- Right side plate of an underwater tank crawler's chassis; joins the cross bars and carries track, brushes and hoisting load. 30 a year, fresh or brackish water.
- Datum: outer face; y aft from the middle, z up from the floor.
- Bars 30 x 15, two M6 each at ±9: y -162, -30, 140 at z 29.5; y ±378 at z 197.5. All but the one at -30 have a 4 mm dowel between the screws.
- Drive axle bush, 23 mm: y -250, z 85. Idler axle, 18 mm: slides from y 238 to 253.
- Brush plates: M6 at y ±360 and ±374, set anywhere from z 97 to 114. The brush shafts (y ±380, z 45) must come out endways.
- M4 side panel: y ±150, z 55 and 180; it covers the plate's outside from z 24 up. M12 float studs: y ±144, z 115. M5 tension block: y 292, z 72 and 98. M6 anode: y 0, z 110.
- Hoisting: M6 at y ±94, 32 inboard, under the deck at z 205; up to 820 N upward on either one.
- Pulleys turn 6 inboard. Fingers must not reach the belt.

Nearly everything here is a hole in one plane, so I laser-cut the frame from 4 mm 5052-H32, which bends without cracking, and anodise it. That leaves 2 mm to the pulleys.

The hoisting screws sit inboard, so the top edge is bent into a 56 mm flange with clinch nuts. A screw bends it with up to 820 N x 28 mm; spread over 60 mm of flange that is about 144 MPa, against a yield of 193.

Only the front low bar's dowel hole is close, at 4.03 mm. The others are 4.2, so small errors between the bars don't fight.

The idler gets a slot, and so does each brush screw, 17 mm between centres. The lower corners are cut away beyond y 368 and below z 66 to let the brush shafts out. Between them the plate reaches down to z 8 beside the belt, to keep fingers from the nips. Four windows save 0.37 kg.

The model, in CadQuery:

```python
"""Right frame. Here x = 0 is the inner face; the brief's datum, the outer face, is at x = 4."""

import cadquery as cq

BOTH = (1, -1)
CLEARANCE = {3: 3.4, 4: 4.5, 5: 5.5, 6: 6.6, 8: 9, 10: 11, 12: 13}
SINK = 2.24  # countersink over thread diameter, ISO 10642
SLIP = 0.03  # play of keyed hubs and dowels

BODY_L = 800
DECK_TOP = 210
SKIN = 5  # deck and end covers
DECK_Z = DECK_TOP - SKIN
DECK_Y = 378  # seam between deck and end cover
WAIST_X = 278
WALL_T = 12
WALL_X = WAIST_X - WALL_T
WALL_Y = BODY_L / 2 - SKIN
WALL_SCREW = 4
WALL_SCREWS = [(y, z) for y in (-150, 150) for z in (55, 180)]
STUD_Y = 144
STUD_Z = 115
STUD_NUT = (17, 3, 20.6, 8.5)  # self-clinching M12: hole, length of shank, body, height
RAIL_X = 234
FOOT_SCREW_Y = 94
SPIGOT_Y = -30
FRAME_T, FRAME_BEND = 4, 5
FRAME_Y, FRAME_Z, FRAME_R = WALL_Y - 1, 18, 8
FRAME_FLANGE_X, FRAME_FLANGE_Y, FRAME_RELIEF, FRAME_VENT = 210, 340, 5, 22
KEEL_Y, KEEL_Z, KEEL_RAMP = 310, 8, 20  # the frames reach down beside the tracks, and keep fingers from the nips
FRAME_RELIEF_Z = DECK_Z - FRAME_T - FRAME_BEND - 3
FRAME_NOTCH = (368, 66)  # the lower corners are open from this y and below this z, to let the brush shafts out
FRAME_WINDOWS = [((35, 115), (55, 170)), ((178, 325), (118, 175))]  # from y to y and from z to z, fore and aft
CLINCH_NUT = (8.7, 0.9, 11, 4)  # self-clinching M6: hole, length of shank, body, height
BAR_H = 15
BAR_SCREW = 9
BELLY_T = 10
BELLY_Z = 12
BELLY_TOP = BELLY_Z + BELLY_T
LOW_BAR_Y = (-162, SPIGOT_Y, 140)
BAR_DOWEL = (4, 12)
ANODE_Z = 110
TRACK_PITCH, TRACK_TEETH, PULLEY_TEETH = 10, 150, 50
TRACK_CENTRES = (TRACK_TEETH - PULLEY_TEETH) * TRACK_PITCH / 2
AXLE_Y, AXLE_Z = TRACK_CENTRES / 2, 85
DRIVE_Y, IDLER_Y = -AXLE_Y, AXLE_Y  # the drive in front balances the pump motor behind
DRIVE_HOLE = 23
IDLER_JOURNAL = 18
TENSION_TRAVEL = (12, 3)  # forward, to free the belt, and aft
TENSION_Y = IDLER_Y + 42
TENSION_SCREW_Z = 13
IDLER_SLOT_Y = IDLER_Y + (TENSION_TRAVEL[1] - TENSION_TRAVEL[0]) / 2
PLATE_SCREW_Y = 367
PLATE_SCREW_Z = 105
PLATE_SCREW = 7
BRUSH_WEAR, BRUSH_RISE = 8, 9  # slots in the frames let roller and motor down together as the bristles wear, and up for the walls of round tanks from 10 m across
FRAME_BAR_POINTS = [(y + s * BAR_SCREW, BELLY_TOP + BAR_H / 2) for y in LOW_BAR_Y for s in BOTH] + [(e * DECK_Y + s * BAR_SCREW, DECK_Z - BAR_H / 2) for e in BOTH for s in BOTH]
TENSION_POINTS = [(TENSION_Y, AXLE_Z + s * TENSION_SCREW_Z) for s in BOTH]


def rounded_plates(points, width, height):
    """Plates as thick as the frame, centred on points (y, z), with rounded corners."""
    return (
        cq.Workplane("YZ")
        .pushPoints(points)
        .rect(width, height)
        .extrude(FRAME_T)
        .edges("|X")
        .fillet(FRAME_R)
    )


def frame_web():
    web = rounded_plates([(0, (FRAME_Z + DECK_Z) / 2)], 2 * FRAME_Y, DECK_Z - FRAME_Z)
    web = web.cut(rounded_plates([(s * BODY_L / 2, 0) for s in BOTH], BODY_L - 2 * FRAME_NOTCH[0], 2 * FRAME_NOTCH[1]))
    keel = (
        cq.Workplane("YZ")
        .polyline([(-KEEL_Y, KEEL_Z), (KEEL_Y, KEEL_Z), (KEEL_Y + KEEL_RAMP, FRAME_Z), (-KEEL_Y - KEEL_RAMP, FRAME_Z)])
        .close()
        .extrude(FRAME_T)
    )
    web = web.union(keel)

    # room for the bend, and reliefs at its ends
    web = (
        web.pushPoints([(0, DECK_Z - FRAME_T - FRAME_BEND + 10)])
        .rect(2 * FRAME_FLANGE_Y, 20)
        .cutBlind(FRAME_T)
        .pushPoints([(s * (FRAME_FLANGE_Y + FRAME_RELIEF / 2), DECK_Z) for s in BOTH])
        .slot2D(2 * (DECK_Z - FRAME_RELIEF_Z), FRAME_RELIEF, 90)
        .cutBlind(FRAME_T)
    )

    # slots for the idler and the brush plates
    web = (
        web.pushPoints([(IDLER_SLOT_Y, AXLE_Z)])
        .slot2D(sum(TENSION_TRAVEL) + IDLER_JOURNAL + 0.1, IDLER_JOURNAL + 0.1)
        .cutBlind(FRAME_T)
        .pushPoints([(e * PLATE_SCREW_Y + s * PLATE_SCREW, PLATE_SCREW_Z + (BRUSH_RISE - BRUSH_WEAR) / 2) for e in BOTH for s in BOTH])
        .slot2D(BRUSH_RISE + BRUSH_WEAR + CLEARANCE[6], CLEARANCE[6], 90)
        .cutBlind(FRAME_T)
    )

    for (near, far), (bottom, top) in FRAME_WINDOWS:
        web = web.cut(rounded_plates([(s * (near + far) / 2, (bottom + top) / 2) for s in BOTH], far - near, top - bottom))

    for d, points in (
        (BAR_DOWEL[0] + 0.2, [(LOW_BAR_Y[2], BELLY_TOP + BAR_H / 2)] + [(e * DECK_Y, DECK_Z - BAR_H / 2) for e in BOTH]),
        (CLEARANCE[6], FRAME_BAR_POINTS),
        (CLINCH_NUT[0], [(0, ANODE_Z)]),
        (WALL_SCREW, WALL_SCREWS),
        (DRIVE_HOLE, [(DRIVE_Y, AXLE_Z)]),
        (STUD_NUT[0], [(s * STUD_Y, STUD_Z) for s in BOTH]),
        (BAR_DOWEL[0] + SLIP, [(LOW_BAR_Y[0], BELLY_TOP + BAR_H / 2)]),
    ):
        web = web.pushPoints(points).circle(d / 2).cutBlind(FRAME_T)

    # the tension screws are sunk from the inner face
    return (
        web.copyWorkplane(cq.Workplane("ZY"))
        .pushPoints([(z, y) for y, z in TENSION_POINTS])
        .cskHole(CLEARANCE[5], SINK * 5, 90)
    )


def frame_flange():
    """Sheet bent square: the outer corner at the top edge, the legs inward and down."""
    leg_x, leg_y, t = WALL_X - FRAME_FLANGE_X, FRAME_T + FRAME_BEND + 1, FRAME_T
    top_edge = cq.Plane(origin=(FRAME_T, 0, DECK_Z), xDir=(-1, 0, 0), normal=(0, -1, 0))
    flange = (
        cq.Workplane(top_edge)
        .polyline([(0, 0), (leg_x, 0), (leg_x, t), (t, t), (t, leg_y), (0, leg_y)])
        .close()
        .extrude(FRAME_FLANGE_Y, both=True)
    )
    flange = flange.edges(cq.selectors.NearestToPointSelector((0, 0, DECK_Z - t))).fillet(FRAME_BEND)
    flange = flange.edges(cq.selectors.NearestToPointSelector((FRAME_T, 0, DECK_Z))).fillet(FRAME_BEND + t)

    hole_x = FRAME_T - (WALL_X - RAIL_X)
    return (
        flange.copyWorkplane(cq.Workplane("XY", origin=(0, 0, DECK_Z)))
        .pushPoints([(hole_x, s * FOOT_SCREW_Y) for s in BOTH])
        .hole(CLINCH_NUT[0])
        .copyWorkplane(cq.Workplane("XY", origin=(0, 0, DECK_Z)))
        .pushPoints([(hole_x, 0)])
        .hole(FRAME_VENT)
    )


result = frame_web().union(frame_flange())
```
